Between the elbow and the wrist of a 5 kg robot arm runs a straight hollow link; this is that link.

Requirements:
- It joins two aluminium spigots that face each other on one axis. Each is 74.9 mm across and 22 mm long, behind a shoulder 80 mm across. The shoulders are 262.5 mm apart.
- Both joints are glued. A 4 mm pin in each spigot, 11 mm from its shoulder and at the same angle at both ends, sets the link's angle. The pins reach 39.9 mm from the axis.
- A wrist unit swings past, 41 mm from the axis.
- Four wires and their plugs, up to 7 mm wide, pass through.
- Bending up to 150 N m at the elbow end, twist up to 28 N m.
- Indoors, visible, white.
- 3,000 a year.

With shoulders of 80 mm and a wrist that passes at 41 mm radius, an 80 mm round tube runs flush and keeps 1 mm clear. I saw it from 6063-T6 with a 3 mm wall, to 262.5 mm.

Each end is bored to 75 mm, 23 mm deep. That leaves a 0.1 mm glue gap on the diameter and 1 mm beyond the spigot's tip. The wall there is 2.5 mm, and 150 N m of bending makes 150,000 / 11,440 = 13 MPa, which is low for this alloy. The glue sees about 150,000 / (π × 37.5² × 21) = 1.6 MPa in shear.

The pins pass through slots 4.1 mm wide and 6 mm long, set along the tube. They fix the angle closely but leave the length free, so the tube always seats on its shoulders. Glue fills the rest of each slot. White paint finishes the outside.

CAD program (FreeCAD, mm):

```python
"""Forearm tube."""

import FreeCAD as App
import Part
from FreeCAD import Vector

FOREARM = 395  # J3 to J4
LEAD = 0.5  # lead-in chamfer
PIN_PLAY = 0.1  # of a pin in the slot or hole that it clocks
STOP_T = 1.5  # collar that stops a spigot on the port's face


class Small:
    """J4, J5 and J6."""

    port_x = 50


FORE_D, FORE_WALL, FORE_SOCKET, FORE_LAP = 80, 3, 75, 22
ELBOW_X = 78
WRIST_RIB = 3
FORE_L = FOREARM - ELBOW_X - Small.port_x - STOP_T - WRIST_RIB
LAP_PIN = 4
LAP_SLOT = 6


def section(points):
    """Half a section for revolving about z. A point is (r, z)."""
    corners = [Vector(r, 0, z) for r, z in points]
    return Part.Face(Part.makePolygon(corners + corners[:1]))


def lap_slot(r, z):
    """The slot for a lap's pin, through the wall of a tube."""
    end_r = (LAP_PIN + PIN_PLAY) / 2
    half = LAP_SLOT / 2
    low, high = z - half + end_r, z + half - end_r
    slot = Part.Wire([
        Part.LineSegment(Vector(r, end_r, low), Vector(r, end_r, high)).toShape(),
        Part.Arc(Vector(r, end_r, high), Vector(r, 0, z + half), Vector(r, -end_r, high)).toShape(),
        Part.LineSegment(Vector(r, -end_r, high), Vector(r, -end_r, low)).toShape(),
        Part.Arc(Vector(r, -end_r, low), Vector(r, 0, z - half), Vector(r, end_r, low)).toShape(),
    ])
    return Part.Face(slot).extrude(Vector(-r / 2, 0, 0))


def fore_tube_outline():
    r, socket = FORE_D / 2, FORE_SOCKET / 2
    mouth = [(socket + LEAD, 0), (socket, LEAD), (socket, FORE_LAP + 1), (r - FORE_WALL, FORE_LAP + 2)]
    return [(r - 0.3, 0), (r, 0.3), (r, FORE_L - 0.3), (r - 0.3, FORE_L)], mouth + [(x, FORE_L - z) for x, z in mouth[::-1]]


outside, inside = fore_tube_outline()
tube = section(outside + inside[::-1]).revolve(Vector(0, 0, 0), Vector(0, 0, 1), 360)
for z in (FORE_LAP / 2, FORE_L - FORE_LAP / 2):
    tube = tube.cut(lap_slot(FORE_D / 2 + 1, z))

result = tube
Part.show(result)
```
